Two of these join a heater's clear lid to the turning barrels of its hinges, so 2,400 heaters a year take 4,800. One design should serve left and right. Work from the hinge axis with the lid shut: x from the part's middle, y forward, z up.

- Barrel: stainless steel, 9 mm across and 16 mm long, centred on the axis.
- Lid: its rear wall stands in front of the barrel. The wall's inner face is at y = 8.5 near the rim and leans 1° forward as it rises. M2.5 screws come through from behind at x = ±4.25, z = 7.7.
- Way through: a notch in the lid's rim, 16.9 mm wide at its top, z = -2.9.
- Deck: z = -6.5. A kerb 1.5 mm high starts at y = 10.

The lid swings 100°. A hand may push it with 4 N, 120 mm from the axis, shared by both hinges. Expect splashes of water and ethanol.

The barrel is behind the lid's wall and the screws' threads must be in front of it, so the leaf is an L that passes under the wall. It is 1.52 mm stainless steel 304, which resists the splashes and welds to the barrel. A laser cuts the blank, and one bend forms it.

The foot lies against the underside of the barrel, 0.5 mm above the deck. It ends 1 mm behind the axis. That corner swings at a radius of 6.1 mm, so it passes the deck, 6.5 mm below the axis.

The bend has an inside radius of one thickness, which fits under the notch's top, and its rounded outside clears the kerb. The leg leans 1° to lie flat on the lid's wall and rises to z = 11.5, past the two tapped holes.

Each leaf may take 4 x 120 / 2 = 240 N mm. Even if all of it reached the row of holes, where 11 mm of width is left, the stress would be 240 / 4.24 = 57 MPa, against a yield of about 205 MPa.

CAD program (build123d, mm):

```python
"""Hinge leaf, from the hinge axis with the lid shut. Here y runs to the rear, so the lid's wall is at negative y."""

import math
from build123d import *

DRAFT = 1
STRIP = 1.52
LID_WALL = 2.2
LID_OPEN = 100
LID_SCREW_Z = 7.7
LID_SCREW_PITCH = 8.5
LID_SCREW_D = 2.5
AXIS_H = 6.5
BARREL_D = 9
BARREL_L = 16
LEAF_TOP = 11.5
BLOCK_TAIL = 12.5


def sin(angle): return math.sin(math.radians(angle))


def cos(angle): return math.cos(math.radians(angle))


def tan(angle): return math.tan(math.radians(angle))


BARREL_R = BARREL_D / 2
LID_RIM = -AXIS_H
LEAN = LID_OPEN - 90 - DRAFT  # the open lid's back wall lies on the fixed blocks that carry the pivots; they reach BLOCK_TAIL behind the axis
LID_BACK = (BARREL_R * cos(LEAN) + BLOCK_TAIL * sin(LEAN) + LID_RIM * sin(DRAFT)) / cos(DRAFT)
BACK_WALL = Pos(0, -LID_BACK, LID_RIM) * Rot(DRAFT - 90, 0, 0) * Pos(0, LID_RIM - LID_SCREW_Z, 0)  # outside of the lid, at its screws


def leaf_corner():
    """Where the leaf's foot, under the barrel, meets its leg, inside the lid's back wall."""
    return -LID_BACK - LID_WALL + (LID_RIM + BARREL_R) * tan(DRAFT), -BARREL_R


y, z = leaf_corner()
with BuildPart() as leaf:
    with BuildSketch(Plane.YZ):
        with BuildLine():
            inner = FilletPolyline((1, z), (y, z), (y - (LEAF_TOP - z) * tan(DRAFT), LEAF_TOP), radius=STRIP)
            offset(amount=STRIP, side=Side.LEFT)
        make_face()
    extrude(amount=BARREL_L / 2, both=True)
    with Locations(BACK_WALL), Locations(*[(s * LID_SCREW_PITCH / 2, 0) for s in (-1, 1)]):
        Hole(LID_SCREW_D / 2, 2 * LID_WALL)  # M2.5, right through the leaf

result = leaf.part
```
